Design the finger grip for a clamp screw that is set and released many times a day.

- The grip is fixed for good to a steel screw. Measured up from the grip's bearing face, the screw's 4 mm shank runs to 5 mm, then a knurled head 6.5 mm across and 2.6 mm high.
- The bearing face presses on a flat steel strip, 14 mm wide, round a 4.5 mm hole.
- A 7 mm post stands parallel to the screw, 15 mm from its axis. Fingers and grip have to pass it.
- Clamp force through the grip: 400 N normally, 900 N when forced.
- Turning moment: about 0.3 N·m normally, up to 0.7 N·m, with dry or slightly greasy fingers.
- Indoor use on a bench.
- 200,000 a year are needed.

Moulding ABS straight over the screw fixes the two together in one step. The head is 16 mm across, so 0.7 N·m takes 700/16 = 44 N at each side, a hard pinch. It still clears the post by 3.5 mm. Fourteen flutes, 0.5 mm deep, keep fingers from slipping.

Below the head is a collar 7.5 mm across and 4 mm high, which bears on the strip. The head is 5.5 mm high, leaving 1.9 mm of plastic over the screw. A ring-shaped hollow, 2.2 mm deep from below, takes out the thick section between rim and core that would otherwise sink as it cools.

The clamp force passes through the plastic under the screw's head: 400/20.6 = 19 MPa in normal use, but 44 MPa at 900 N. Forced tightening will make it creep, and that needs a test.

CAD program (CadQuery, mm):

```python
"""Large knob."""

import math
import cadquery as cq

SCREW_M, SCREW_HEAD, SCREW_HEAD_H = 4, 6.5, 2.6  # knurled head
LONG_SCREW = (16, 5)
LARGE_KNOB = (16, 5.5, 4, 14)
COLLAR_D = 7.5


def tan(degrees):
    return math.tan(math.radians(degrees))


def peg(d, z0, z1, draft=1):
    """A moulded boss or hole: d across at z0, narrowing toward z1."""
    high = abs(z1 - z0)
    return cq.Solid.makeCone(d / 2, d / 2 - high * tan(draft), high, cq.Vector(0, 0, z0), cq.Vector(0, 0, z1 - z0))


def turned(*corners):
    """The outline (radius, z) revolved about z."""
    return cq.Workplane("XZ").polyline(corners).close().revolve(360, (0, 0, 0), (0, 1, 0))


def thumb_screw(out, inside):
    r, head, top = SCREW_M / 2, SCREW_HEAD / 2, inside + SCREW_HEAD_H
    return turned((0, -out), (r - 0.5, -out), (r, 0.5 - out), (r, inside), (head, inside), (head, top - 0.3), (head - 0.3, top), (0, top))


def make_long_screw():
    return thumb_screw(*LONG_SCREW)


def knob(d, high, collar, flutes, screw):
    flute = peg(2.8, collar + high, collar)
    grooves = (
        cq.Workplane("XY")
        .polarArray(d / 2 + 0.8, 180 / flutes, 360, flutes)
        .eachpoint(lambda loc: flute.moved(loc))
    )
    outline = turned((0, collar), (d, collar), (d, collar + high - 2), (d / 2 - 2, collar + high), (0, collar + high))
    core = turned((SCREW_HEAD / 2 + 1, collar), (d / 2 - 1.5, collar), (d / 2 - 1.6, collar + 2.2), (SCREW_HEAD / 2 + 1.1, collar + 2.2))
    return (
        cq.Workplane(obj=peg(d, collar, collar + high))
        .cut(grooves)
        .intersect(outline)
        .cut(core)  # cored from below
        .union(cq.Workplane(obj=peg(COLLAR_D, collar, 0)))
        .cut(screw)
    )


result = knob(*LARGE_KNOB, make_long_screw())
```
